Both steering links of a classroom car end in snap-on ball joints, and one end piece should fit all four places: 8,000 a year.

Each joint has a 7 mm brass ball with 5 mm necks. One link leans up to 18° from square to the ball's axis; flanges or nuts up to 7 mm across stand 3 mm or more from its balls' centres. The other stays level, with a 5.7 mm screw head 2.5 mm from each ball's centre.

The rods are M3, threaded 12 mm at each end. One is 60 mm long for balls 85 mm apart, the other 30 mm for balls 55.5 mm apart. Length is set by turning an end on its rod before it is snapped on, with a spanner if it is tight.

The greatest pull is 163 N along the link, when a wheel is blocked. Any looseness shows up in the steering, in damp air too.

Looseness rules the material: acetal slides on brass and keeps its size in damp air. It also stretches enough to snap. The seat is 7.03 mm, only 0.03 mm over the ball, and its mouths are about 6.7 mm, so the eye opens by some 0.3 mm as the ball goes in.

The eye is 11.5 mm across and 3.4 mm thick. At 163 N its two sides carry about 12 MPa. Conical lead-ins guide the ball and let the eye lean past the neck.

From ball centre to tip is 24 mm. That puts 11.5 mm of the long rod and about 11.2 mm of the short one in a 12.5 mm thread. The rods' own threads stop at 12 mm, which leaves 0.5 mm a side for shortening the long link and about 0.8 mm a side for the short one. The last 7 mm of the shank is a 6 mm hexagon for the spanner.

The piece is moulded flat. A side core forms the rod's hole, which is then tapped, and the seat strips off its pins.

The model, in build123d:

```python
"""Ball end. The ball snaps into the eye's seat; the shank points along x."""

from math import sqrt
from build123d import *

M3 = 3
M3_CORE = 2.5
BALL_D = 7
BALL_PLAY = 0.03  # a snug seat, since all four add to the steering's play
EYE_D, EYE_T, EYE_SEAT, EYE_CROWN = 11.5, 3.4, 2.2, 0.5
END_FLARE_X, END_FLARE = 2.5, (9.9, 3)
END_L, END_NECK_X, END_SHANK_D, END_AF, END_HEX_L = 24, 10, 5.8, 6, 7
END_BORE_L, END_THREAD_L = 17, 12.5
HIGH = (Align.CENTER, Align.CENTER, Align.MAX)
rod_hole = M3

seat = (BALL_D + BALL_PLAY) / 2
mouth, lead, face = sqrt(seat ** 2 - (EYE_SEAT / 2) ** 2), (EYE_T - EYE_SEAT) / 2, EYE_D / 2 - EYE_CROWN
with BuildPart() as end:
    with BuildSketch(Plane.XZ):
        with BuildLine():
            Polyline((face, EYE_T / 2), (0, EYE_T / 2), (0, -EYE_T / 2), (face, -EYE_T / 2))
            ThreePointArc((face, -EYE_T / 2), (EYE_D / 2, 0), (face, EYE_T / 2))
        make_face()
    revolve(axis=Axis.Z)
    with BuildSketch(Plane.YZ.offset(END_FLARE_X)):
        Ellipse(END_FLARE[0] / 2, END_FLARE[1] / 2)
    with BuildSketch(Plane.YZ.offset(END_NECK_X)):
        Circle(END_SHANK_D / 2)
    loft()
    with BuildSketch(Plane.YZ.offset(END_NECK_X)):
        Circle(END_SHANK_D / 2)
    extrude(amount=END_L - END_HEX_L - END_NECK_X)
    with BuildSketch(Plane.YZ.offset(END_L)):
        RegularPolygon(END_AF / 2, 6, major_radius=False)
    extrude(amount=-END_HEX_L)
    with BuildSketch(Plane.XZ):
        with BuildLine():
            Polyline((mouth, EYE_SEAT / 2), (mouth + 2 * lead, EYE_T / 2 + lead), (0, EYE_T / 2 + lead), (0, -EYE_T / 2 - lead), (mouth + 2 * lead, -EYE_T / 2 - lead), (mouth, -EYE_SEAT / 2))
            ThreePointArc((mouth, -EYE_SEAT / 2), (seat, 0), (mouth, EYE_SEAT / 2))
        make_face()
    revolve(axis=Axis.Z, mode=Mode.SUBTRACT)
    with Locations(Plane.YZ.offset(END_L)):
        Cylinder(M3_CORE / 2, END_BORE_L, align=HIGH, mode=Mode.SUBTRACT)
        Cylinder(rod_hole / 2, END_THREAD_L, align=HIGH, mode=Mode.SUBTRACT)

result = end.part
```
